We need the rear half of a delivery robot's upper skin, 1,500 a year. Heights are from the floor, x and y from the robot's upright axis, front positive.

- Lower cover: ends at 354, radius 233.5; its lip rises 8 behind the seam, 3.3 under the skin. Below the stop button the lip is notched, down to about 355.5 and 85 wide.
- Waist: radius 187 from 633 to 661, with a bonded band 26 x 2.
- Rim: radius 213, on a plane 953 up at the axis that rises 4 degrees forward.
- Front cover: meets this one at y 0, with grooves 1.5 wide and 4.5 deep, 1.25 under the skin, from 359 to 628 and from 666 to 947.
- Two posts: rear faces at y -203, x ±120, M4 threads at 519 and 782.
- Flat panel: 297 wide, from 433 up, seated at y -206. Two 7 mm studs with 11 mm washers at x ±100, height 445, drop 10 to hook in; two 3.5 mm screws at 920.
- Stop button: 16 mm barrel, 30 mm head, height 386, seated at y -206, with 15 mm of finger room beside it.

Guests push the top edge with 40 N.

The skin has a waist, so it can't leave a mould upward. As a half shell parted at its widest plane it draws straight to the rear. At 1,500 a year I mould it in ABS with 3 mm walls and paint it.

A flat-backed hump grows out of the cones to carry the panel. Its wall runs from y -206 to -203, so it lies on the posts and the screws clamp it without bending. Their holes are 5 mm for M4, because a moulding this large varies in shrinkage.

The panel hooks into two keyholes, 12 mm wide and narrowing to 7.5. The stop button sits in a well, about 65 mm wide at the height of its head, which leaves at least 16 mm each side.

Tongues 1.2 mm thick reach 4 mm into the front cover's grooves and keep the long seams flush. The corners round the hump and the stop well have R1.5. On the inner face of the shell, those of the waist groove and of the step under the panel have it too: it is half the wall, and a sharp corner would about double the stress there. On the outer face these two stay sharp and keep that notch, because a radius would lift the band and the panel off their seats. The sprue enters the flat of the hump, is drilled out to 8 mm, and disappears behind the panel.

The part in build123d (millimetres):

```python
"""Rear body shell."""

import math
from functools import cache
from build123d import *

WALL, DRAFT, SEAM, GAP = 3, 1, 0.2, 0.5  # moulded wall, draft, half a seam, play round a cover
CORNER_R = WALL / 2
SPRUE_Z, SPRUE_HOLE = 650, 8  # the sprue of the rear shell is drilled out
DRUM_R = 249
CREASE_Z = 252
SEAM_R, SEAM_Z = 233.5, 354
WAIST_R, WAIST_LOW, WAIST_HIGH, WAIST_SINK = 187, 633, 661, 4.5
TOP_R, TOP_Z, TOP_TILT = 213, 953, 4  # the shells' upper edge rises toward the front
TONGUE_IN = 1.4
TONGUE_T = 1.2
TONGUE_L = 4
BODY_TONGUES = [(360, 627), (667, 946)]
PANEL_W = 297
PANEL_Z = 433
PANEL_R = 28
PANEL_Y = -220
PANEL_SEAT = -206
PANEL_STUDS, PANEL_BOSSES = ([(x, z) for x in (-100, 100)] for z in (445, 920))  # it hangs in two keyholes, and is screwed at the top
PANEL_BOSS_D = 7
KEYHOLE_D = 12
KEYHOLE_DROP = 10
STOP_Z = 386
STOP_Y = -206
STOP_WELL_FOOT = 81
STOP_WELL_HEAD = 48
STOP_WELL_LOW = 359
STOP_WELL_HIGH = 417
CROWN_Z = 980
LARGE_HOLE = 3.9
SHELL_HOLE = 5  # M4, with play for the shrinkage of a large moulding
STOP_HOLE = 16.2
BASE_Z = 70
BASE_T = 6
BASE_TOP = BASE_Z + BASE_T
SHEET = 2
PILLAR_L = 194
DECK_Z = BASE_TOP + PILLAR_L
DECK_T = 3
DECK_TOP = DECK_Z + DECK_T
FLOOR_Z = DECK_TOP + PILLAR_L
FLOOR_TOP = FLOOR_Z + SHEET
POST_L = 363
POST_TAP = 50
REAR_POST_X = 120
ROOF_Z = FLOOR_TOP + POST_L
SIDES = (-1, 1)


def tan(degrees):
    return math.tan(math.radians(degrees))


def skin_r(z):
    """The radius of the skin at a height."""
    rows = [(0, DRUM_R), (CREASE_Z, DRUM_R), (SEAM_Z, SEAM_R), (WAIST_LOW, WAIST_R), (WAIST_HIGH, WAIST_R), (TOP_Z, TOP_R)]
    (z0, r0), (z1, r1) = next((pair for pair in zip(rows, rows[1:]) if z <= pair[1][0]), rows[-2:])
    return r0 + (r1 - r0) * (z - z0) / (z1 - z0)


def upright(y):
    """A sketch plane across the robot, with x and z as its coordinates; its normal is -y."""
    return Plane.XZ.offset(-y)


RIM_PLANE = Plane(Pos(0, 0, TOP_Z) * Rot(TOP_TILT, 0, 0))
BACK_SCREWS = [(s * REAR_POST_X, z) for s in SIDES for z in (FLOOR_TOP + POST_TAP, ROOF_Z - POST_TAP)]


def turned(outline, plane=Plane.XZ):
    """A body of revolution about z, from (radius, height) corners, which a third size rounds; its seam lies at +x."""
    with BuildPart() as body:
        with BuildSketch(plane) as section:
            Polygon(*[corner[:2] for corner in outline], align=None)
            for x, z, r in (corner for corner in outline if any(corner[2:])):
                fillet(section.vertices().sort_by_distance((x, z))[0], r)
        revolve(axis=Axis.Z)
    return body.part


def rounded(w, low, high, r, grow=0, x=0):
    """A rounded rectangle between two heights, grown all round."""
    with BuildSketch() as shape:
        with Locations((x, (low + high) / 2)):
            RectangleRounded(w + 2 * grow, high - low + 2 * grow, max(r + grow, 0.5))
    return shape.sketch


def trapezoid(foot, head, low, high, r_foot, r_head, grow=0):
    with BuildSketch() as shape:
        Polygon((-foot / 2, low), (foot / 2, low), (head / 2, high), (-head / 2, high), align=None)
        fillet(shape.vertices().group_by(Axis.Y)[-1], r_head)
        fillet(shape.vertices().group_by(Axis.Y)[0], r_foot)
        if grow:
            offset(amount=grow)
    return shape.sketch


def prism(shape, y0, y1, taper=DRAFT):
    """An upright outline drawn from y0, where it has its size, to y1, toward which it narrows."""
    with BuildPart() as body:
        for face in shape.faces():
            face = upright(y0) * face
            extrude(face if face.normal_at().Y * (y1 - y0) > 0 else -face, amount=abs(y1 - y0), taper=taper)
    return body.part


def dished(shape, y0, y1, r):
    """A prism whose far end has its edges rounded."""
    with BuildPart() as body:
        add(prism(shape, y0, y1))
        fillet(body.faces().sort_by(Axis.Y)[0 if y1 < y0 else -1].edges(), r)
    return body.part


def round_inside(edges, inset, r=CORNER_R):
    """Rounds edges of the form that hollows a shell; those of its skin stay crisp."""
    if inset >= WALL:
        fillet(edges, r)


def peg(x, z, y0, y1, d, taper=DRAFT):
    """A drafted round along y: d across at y0, wider toward y1."""
    length = abs(y1 - y0)
    place = Plane((x, y0, z), x_dir=(0, 0, 1), z_dir=(0, y1 - y0, 0))
    return Solid.make_cone(d / 2, d / 2 + length * tan(taper), length, place) if taper else Solid.make_cylinder(d / 2, length, place)


def block(x0, x1, y0, y1, z0, z1):
    return Solid.make_box(x1 - x0, y1 - y0, z1 - z0, Plane((x0, y0, z0)))


@cache
def hourglass(inset=0):
    """The body: two cones and the groove of the waist, inset from the skin."""
    low, high, floor, top = WAIST_LOW - inset, WAIST_HIGH + inset, WAIST_R - WAIST_SINK - inset, TOP_Z + 80
    r = CORNER_R if inset >= WALL else 0  # rounds the groove's corners inside the shell; under the band they stay sharp
    return turned([(0, SEAM_Z - 60), (SEAM_R - inset, SEAM_Z - 60), (SEAM_R - inset, SEAM_Z), (skin_r(low) - inset, low, r), (floor, low + 0.8), (floor, high - 0.8),
                   (skin_r(high) - inset, high, r), (skin_r(top) - inset, top), (0, top)])


def stop_well(grow=0):
    return trapezoid(STOP_WELL_FOOT, STOP_WELL_HEAD, STOP_WELL_LOW, STOP_WELL_HIGH, 4, 10, grow)


def seam_strips(spans, outer, inner, longer=0):
    """Strips down both side seams, between two depths under the skin."""
    with BuildSketch() as strips:
        for s in SIDES:
            for low, high in spans:
                corners = [(outer, low - longer), (outer, high + longer), (inner, high + longer), (inner, low - longer)]
                Polygon(*[(s * (skin_r(z) - depth), z) for depth, z in corners[::s]], align=None)
    return strips.sketch


def tongues(spans):
    return prism(seam_strips(spans, TONGUE_IN, TONGUE_IN + TONGUE_T), -1, TONGUE_L)


def panel_outline(grow=0):
    return rounded(PANEL_W, PANEL_Z, TOP_Z + 60, PANEL_R, grow)


def panel_step(inset):
    """The hollow under the step below the panel, with a rounded corner; it flares a little, so that it trims the cone only at that corner."""
    foot = PANEL_Z - GAP - 0.4 - inset
    r = skin_r(foot) - inset
    return turned([(0, SEAM_Z), (SEAM_R - inset + 1, SEAM_Z), (r, foot, CORNER_R), (0, foot + r * tan(DRAFT))])


@cache
def rear_body_form(inset=0):
    """The body with the flat-backed hump that carries the tall panel, and the well of the stop button."""
    with BuildPart() as form:
        add(hourglass(inset))
        hump = panel_outline((-90 - PANEL_Y) * tan(DRAFT) - inset)
        add(dished(hump, -90, PANEL_SEAT + inset, CORNER_R) if inset >= WALL else prism(hump, -90, PANEL_SEAT - 2))
        if not inset:
            fillet([e for e in form.edges(Select.NEW) if e.length > WAIST_HIGH - WAIST_LOW and e.center().Z < TOP_Z], CORNER_R)
        if inset >= WALL:  # cut lower, down to the rounded hollow under the step
            add(prism(panel_outline(GAP + 0.8 + 2 * inset), -240, PANEL_SEAT + inset).cut(panel_step(inset)), mode=Mode.SUBTRACT)
        else:
            add(prism(panel_outline(GAP + 0.8 + inset), -240, PANEL_SEAT + inset), mode=Mode.SUBTRACT)
        add(dished(stop_well(inset), -240, STOP_Y + inset, CORNER_R + inset), mode=Mode.SUBTRACT)
        round_inside(form.edges(Select.NEW), inset)
    return form.part


def holes(*groups):
    """A sketch of round holes, from (diameter, places)."""
    with BuildSketch() as sketch:
        for d, places in groups:
            with Locations(*places):
                Circle(d / 2)
    return sketch.sketch


drilled = True

with BuildPart() as shell:
    add(rear_body_form())
    add(rear_body_form(WALL), mode=Mode.SUBTRACT)
    add(block(-260, 260, -260, -SEAM, SEAM_Z + SEAM, CROWN_Z), mode=Mode.INTERSECT)
    split(bisect_by=RIM_PLANE, keep=Keep.BOTTOM)
    add(tongues(BODY_TONGUES))
    with BuildSketch(upright(PANEL_SEAT + WALL + 1)):  # screw holes and the panel's keyholes
        add(holes((SHELL_HOLE, BACK_SCREWS), (LARGE_HOLE, PANEL_BOSSES), (KEYHOLE_D, [(x, z + KEYHOLE_DROP) for x, z in PANEL_STUDS])))
        with Locations(*[(x, z + KEYHOLE_DROP / 2) for x, z in PANEL_STUDS]):
            SlotCenterToCenter(KEYHOLE_DROP, PANEL_BOSS_D + GAP, rotation=90)
    extrude(amount=WALL + 2, mode=Mode.SUBTRACT)
    add(peg(0, STOP_Z, STOP_Y - 1, STOP_Y + WALL + 1, STOP_HOLE, 0), mode=Mode.SUBTRACT)
    if drilled:
        add(peg(0, SPRUE_Z, PANEL_SEAT - 1, PANEL_SEAT + WALL + 1, SPRUE_HOLE, 0), mode=Mode.SUBTRACT)

result = shell.part
```
